The satellite's battery needs a closed box; two a year. Datum: the middle of its underside, which stands on 2 mm insulating washers. Stainless M3 screws go down into the base at (±57, ±46).

Inside goes a block of six cells in holders, 120.6 mm in x, 66 in y and 24 high. A 3 mm protection module stands at its -y side. A foam heater lies under the cells, between the two holders. Holders, module and heater are glued to the box. Leads leave at the top of the -y side, at x = 0 and x = 44. A 2 mm flat lid closes it with M3 screws.

Pillars limit it to 52 mm each way in y; in x there are 75 mm. Box, lid and screw heads may be 33 mm high. The pack weighs 0.3 kg and sees 24 g. With the base at -30 °C, a 3 W heater must keep the cells above freezing.

Keeping 30 K with 3 W allows a loss of 0.1 W/K, so the box should radiate little and meet the base only through its washers and screws. I mill it from 6061 and leave it bright. My estimate is 0.085 W/K, to be tested.

The room is 121 × 76 mm and 24 mm deep, so the lid holds the holders down on the 2 mm floor. Sideways the glue holds them, as the block is 10 mm shorter than the room in y. The long walls are only 2.5 mm thick. The end walls are 7 mm, because the lid's four M3 threads sit in them, at (±64, ±30). A bent sheet box would need separate nuts there.

The fixing screws lie outside the long walls, on a 4 mm flange that reaches 51 mm in y, just inside the pillars. Two notches in the top of the -y wall, 10 mm wide and 7 mm deep, let the leads out. With lid and heads the box is 31 mm high.

CAD program (build123d, mm):

```python
"""Battery box."""

from build123d import *

CLEAR = {2: 2.2, 3: 3.4, 4: 4.5}
TAP_DEPTH = 9
POCKET_R = 5.5
GRID = 57
CORNER_R = 3
BOX, BOX_ROOM, BOX_FLOOR, BOX_FLANGE, BOX_FEET, BOX_LID_SCREWS, BOX_NOTCH = (135, 81, 26), (121, 76), 2, (102, 4), (GRID, 46), (64, 30), (10, 7)
HEATER_NOTCH_X = 44
UP, DOWN = (Align.CENTER, Align.CENTER, Align.MIN), (Align.CENTER, Align.CENTER, Align.MAX)


def four(x, y):
    return [(sx * x, sy * y) for sx in (-1, 1) for sy in (-1, 1)]


def rounded_plate(length, width, radius):
    with BuildSketch() as plate:
        RectangleRounded(length, width, radius)
    return plate.sketch


with BuildPart() as box:
    extrude(rounded_plate(BOX[0], BOX_FLANGE[0], CORNER_R), BOX_FLANGE[1])
    Box(*BOX, align=UP)
    with BuildSketch(Plane.XY.offset(BOX_FLOOR)):
        RectangleRounded(*BOX_ROOM, POCKET_R - 1)
    extrude(amount=BOX[2], mode=Mode.SUBTRACT)
    with Locations((0, -BOX[1] / 2, BOX[2]), (HEATER_NOTCH_X, -BOX[1] / 2, BOX[2])):
        Box(BOX_NOTCH[0], BOX[1] / 2, BOX_NOTCH[1], align=DOWN, mode=Mode.SUBTRACT)
    with Locations(*four(*BOX_FEET)):
        Hole(CLEAR[3] / 2)
    with Locations(*[(x, y, BOX[2]) for x, y in four(*BOX_LID_SCREWS)]):
        Hole(3 / 2, TAP_DEPTH)

result = box.part
```
